Design the last pinion of a microscope's fine focus gearing. It drives an output wheel of 44 teeth, module 0.5, 20° pressure angle and profile shift -0.3, at a centre distance of 14 mm. The pinion turns on a fixed pin of 2.96 mm.

Heights are from the carrier face on which it stands:
- Output wheel: 0.2 to 2.8 mm.
- A fixed plate from 3 to 5 mm, with an 8.5 mm hole round the pinion.
- The brass wheel that drives the pinion: 6.5 to 9 mm, bore 4.80 mm. It must not slip.
- Another gear on the same pin starts at 9 mm.

If a user forces the coarse knob against its stop with 1 N m, that torque reaches the output wheel, whose pitch radius is 11 mm. The gears are greased and work at 5 to 40 °C. Yearly need: 4,000.

A 14 mm centre distance with 44 teeth of module 0.5 leaves 12 teeth for the pinion. Unshifted, 12 teeth would be undercut at the root, so I shift the profile by +0.3, which also matches the wheel's -0.3. The tip diameter is 7.3 mm, 0.6 mm clear of the plate's hole all round.

At 1 N m the teeth carry 1,000 / 11 = 91 N over 2.6 mm of width, about 91 / (0.5 x 2.6 x 0.3) = 230 MPa. That calls for 42CrMo4. The blank is turned, hobbed and blackened.

The teeth run the full 6.5 mm, from the carrier face through the plate to the brass wheel, and their ends form its shoulder. The wheel presses onto a 4.83 mm shank, 2.5 mm long, with 0.03 mm of interference. The shank is smaller than the 5.05 mm tooth root, so the hob runs out over it freely. A 3 mm bore gives 0.04 mm of play on the pin.

CAD program (OpenSCAD, mm):

```openscad
// Long pinion. z = 0 lies 3 mm above the carrier face, level with the plate's underside.

$fn = 96;

MODULE = 0.5;
BACKLASH = 0.05;
PRESSURE_ANGLE = 20;

SMALL = 12;
SHIFT = 0.3;
PINION_W = 3.5;
WHEEL_W = 2.5;
HUB_OUT = 45;
GEARS_AT = 48;

BORE_D = 3;
HUB_D = 4.83;
eps = 0.01;

start = HUB_OUT - GEARS_AT;
d = blank(SMALL, SHIFT);

function blank(count, shift = 0) = MODULE * (count + 2 + 2 * shift);

function polar(r, angle) = [r * cos(angle), r * sin(angle)];

// Points of the arc from a through b to c.
function arc(a, b, c, steps = 12) =
    let (
        u = b - a,
        v = c - a,
        centre = a + [v.y * (u * u) - u.y * (v * v), u.x * (v * v) - v.x * (u * u)] / (2 * cross(u, v)),
        p = a - centre,
        q = c - centre,
        sweep = atan2(cross(p, q), p * q)
    )
    [for (i = [0 : steps])
        let (t = sweep * i / steps)
        centre + [p.x * cos(t) - p.y * sin(t), p.x * sin(t) + p.y * cos(t)]];

// Involute tooth gaps; one tooth points along X.
module gaps(count, shift = 0) {
    angle = PRESSURE_ANGLE;
    base = MODULE * count / 2 * cos(angle);
    root = MODULE * (count / 2 - 1.25 + shift);
    tip = MODULE * (count / 2 + 1.1 + shift);

    function half(roll) =
        (90 + (2 * shift * tan(angle) - BACKLASH / MODULE) * 180 / PI) / count
        + (tan(angle) - tan(roll)) * 180 / PI - angle + roll;
    function flank(r, side) =
        polar(r, 180 / count + side * (180 / count - half(acos(min(base / r, 1)))));

    for (i = [0 : count - 1])
        rotate(i * 360 / count)
            polygon(concat(
                arc(flank(base, 1), flank((base + tip) / 2, 1), flank(tip, 1)),
                [polar(tip + MODULE, 180 / count)],
                arc(flank(tip, -1), flank((base + tip) / 2, -1), flank(base, -1)),
                [flank(root, -1), flank(root, 1)]
            ));
}

difference() {
    union() {
        translate([0, 0, start])
            linear_extrude(PINION_W - start)
                difference() {
                    circle(d = d);
                    gaps(SMALL, SHIFT);
                }
        translate([0, 0, start + 1])
            cylinder(d = HUB_D, h = PINION_W + WHEEL_W - start - 1);
    }
    translate([0, 0, start - eps])
        cylinder(d = BORE_D, h = PINION_W + WHEEL_W - start + 2 * eps);
}
```
